- Swings a delta robot's rods from its shoulder, up to 720°/s; low inertia matters.
- Datum: shoulder axis and mid-plane; x to the elbow, y up, mm.
- Reducer flange: 63 across, face at z 7. On a 50 circle it has seven M6 threads and one 6 H7 pin hole, 8 deep, on the side away from the elbow. Pin and pilot must locate the arm without any press force on the reducer.
- Elbow: a round bar, 18 in diameter, crosses at x 330 and must be removable.
- A buffer 30 across meets the top edge at x 75, y 56, with 4.3 kN.
- A gauge block rests on the top edge at x 43, y 56.
- A safety cord's M5 eye screws into the underside at x 262.
- Some arms carry hoses tied along the upper edge.
- 976 N at the elbow at peak torque.
- 600 a year.

The arm must be stiff in its swing plane and light towards the elbow. I mill it from 20 mm plate, with five slanted windows and a round eye between two chords. The ties for the hoses pass through the windows.

The top chord is 13 × 20 mm. At x 76 the moment is 976 × 0.254 = 248 N m. Over 44 mm between the chords' centres that is 5.6 kN, or 22 MPa.

Strength is needed at the dowel. It is pressed into the bare arm, so the reducer's bearings see no press force, and may load its hole to about 420 MPa (estimate). That is above 6061's yield, so the plate is 7075-T6.

The flange seat is 63.04 mm and 3 mm deep, with room for seat and dowel to enter together. Seven M6 heads sit in wells on the far side. At the elbow, a 4 mm slit and one M6 screw clamp the bar. The top edge is flat at y 56 for buffer and gauge block.

The model, in CadQuery:

```python
"""Upper arm. The reducer bears on the +Z face."""

import math
import cadquery as cq

ARM_L = 330
PITCH = {3: 0.5, 4: 0.7, 5: 0.8, 6: 1, 8: 1.25, 10: 1.5, 12: 1.75}
TAP_DRILL = {3: 2.5, 4: 3.3, 5: 4.2, 6: 5, 8: 6.8, 10: 8.5}
CLEAR = {3: 3.4, 4: 4.5, 5: 5.5, 6: 6.6, 8: 9, 10: 11, 12: 13.5}
SINK = 2.24  # ISO 10642 head, in thread diameters
PLAY, SPIGOT_PLAY, LEAD_IN = 0.04, 0.08, 0.5
OUTPUT_D = 63
OUTPUT_PCD = 50
OUTPUT_FACE = 7
OUTPUT_PIN_D = 6
ARM_T, ARM_TOP, ARM_HUB_R, ARM_HOLE_D, ARM_EDGE, ARM_WELL_D, ARM_WELL = 20, 56, 40, 25, 1, 11, 6.5
ARM_CORNERS = ((10, ARM_TOP, 0), (349, ARM_TOP, 48), (353, 8, 20), (345, -19, 20), (286, -19, 3), (286, -9, 6), (10, 0, 0))  # x, y, radius
HUMP_AT, HUMP_R, ROOT_BLEND = (10, 34), 30, 20
WINDOW_R, EYE_AT, EYE_D, CHORD = 3.5, (305, 29), 26, 13
WINDOW_TOP = ARM_TOP - CHORD
WINDOWS = tuple(((a, low), (b, low - 1), (c, WINDOW_TOP), (d, WINDOW_TOP)) for a, b, c, d, low in (
    (54, 76, 93, 60, 14), (101, 123, 142, 107, 13), (150, 173, 193, 156, 12), (191, 226, 245, 210, 11), (242, 282, 282, 264, 10)))
SLIT_Y, SLIT_W, CLAMP_X, CLAMP_Y, CLAMP_TAP = -5, 4, 310, -19, 27
SLIT = ((ARM_L - 4, SLIT_Y), (290, SLIT_Y), (281, -14))
CROSS_D = 18
ARM_DOWEL_GRIP = 0.02
ARM_SEAT_D = OUTPUT_D - PLAY + SPIGOT_PLAY  # room round the flange, so that seat and dowel go on together
CORD_AT = 262
EYE_TAP = 13.5

top = ARM_T / 2


def polar(radius, angle):
    return radius * math.cos(math.radians(angle)), radius * math.sin(math.radians(angle))


def circle_of(diameter, count, start=0):
    return [polar(diameter / 2, start + 360 * k / count) for k in range(count)]


def base():
    return cq.Workplane("XY", origin=(0, 0, -top))


def rounded(body, corners):
    """Fillets the upright edge nearest to each (x, y, radius)."""
    for x, y, radius in corners:
        if radius:
            body = body.edges("|Z").edges(cq.selectors.NearestToPointSelector((x, y, 0))).fillet(radius)
    return body


def outline(corners):
    """A plate of the arm's thickness through (x, y, corner radius)."""
    return rounded(base().polyline([c[:2] for c in corners]).close().extrude(ARM_T), corners)


def drill_depth(size, depth):
    return depth + math.ceil(2.5 * PITCH[size])


def tapped(body, place, size, depth):
    body = body.copyWorkplane(place).hole(size, depth)
    return body.copyWorkplane(place).hole(TAP_DRILL[size], drill_depth(size, depth))


def sunk(body, place, size, depth):
    return body.copyWorkplane(place).cskHole(CLEAR[size], SINK * size, 90, depth)


OUTPUT_PIN, *OUTPUT_HOLES = circle_of(OUTPUT_PCD, 8, 180)
CLAMP_SCREW = cq.Workplane("XZ", origin=(CLAMP_X, CLAMP_Y, 0))
BELLY_START = cq.Vector(*ARM_CORNERS[-1][:2])
ARM_BELLY = (cq.Vector(*ARM_CORNERS[-2][:2]) - BELLY_START).normalized()
ARM_EYE = cq.Workplane(cq.Plane(
    BELLY_START + ARM_BELLY * (CORD_AT - ARM_CORNERS[-1][0]), ARM_BELLY, cq.Vector(ARM_BELLY.y, -ARM_BELLY.x, 0)))
TOP_FACE = cq.Workplane("XY", origin=(0, 0, top))
SEAT_FACE = cq.Workplane("XY", origin=(0, 0, OUTPUT_FACE))
BOTTOM_FACE = cq.Workplane(cq.Plane((0, 0, -top), (1, 0, 0), (0, 0, -1)))

arm = (
    outline(ARM_CORNERS)
    .union(base().circle(ARM_HUB_R).extrude(ARM_T))
    .union(base().pushPoints([HUMP_AT]).circle(HUMP_R).extrude(ARM_T))
)
arm = rounded(arm, (
    (ARM_HUB_R, 0, ROOT_BLEND),
    (HUMP_AT[0] + HUMP_R, ARM_TOP, ROOT_BLEND),
    (HUMP_AT[0] - HUMP_R, HUMP_AT[1], ROOT_BLEND),
))
for window in WINDOWS:
    arm = arm.cut(outline([(*corner, WINDOW_R) for corner in window]))
arm = arm.copyWorkplane(TOP_FACE).pushPoints([EYE_AT]).hole(EYE_D)
arm = arm.faces("<Z or >Z").edges().chamfer(ARM_EDGE)

# reducer seat, with its lead-in
arm = arm.cut(SEAT_FACE.circle(ARM_SEAT_D / 2).extrude(top - OUTPUT_FACE))
arm = arm.cut(cq.Workplane(obj=cq.Solid.makeCone(
    ARM_SEAT_D / 2, ARM_SEAT_D / 2 + LEAD_IN, LEAD_IN, pnt=cq.Vector(0, 0, top - LEAD_IN))))
arm = arm.copyWorkplane(TOP_FACE).hole(ARM_HOLE_D)
arm = arm.copyWorkplane(TOP_FACE).pushPoints([(ARM_L, 0)]).cskHole(CROSS_D, CROSS_D + 2 * LEAD_IN, 90)

# dowel and screws of the reducer
dowel_d = OUTPUT_PIN_D - ARM_DOWEL_GRIP
arm = arm.copyWorkplane(SEAT_FACE).pushPoints([OUTPUT_PIN]).cskHole(dowel_d, dowel_d + 2 * LEAD_IN, 90)
arm = arm.copyWorkplane(BOTTOM_FACE).pushPoints(OUTPUT_HOLES).cboreHole(CLEAR[6], ARM_WELL_D, ARM_WELL)

# clamp slit and screw
for a, b in zip(SLIT, SLIT[1:]):
    middle = ((a[0] + b[0]) / 2, (a[1] + b[1]) / 2)
    angle = math.degrees(math.atan2(b[1] - a[1], b[0] - a[0]))
    arm = arm.cut(base().pushPoints([middle]).slot2D(math.dist(a, b) + SLIT_W, SLIT_W, angle).extrude(ARM_T))
arm = tapped(arm, CLAMP_SCREW, 6, CLAMP_TAP)
arm = sunk(arm, CLAMP_SCREW, 6, SLIT_Y - CLAMP_Y)

arm = tapped(arm, ARM_EYE, 5, EYE_TAP)

result = arm
```
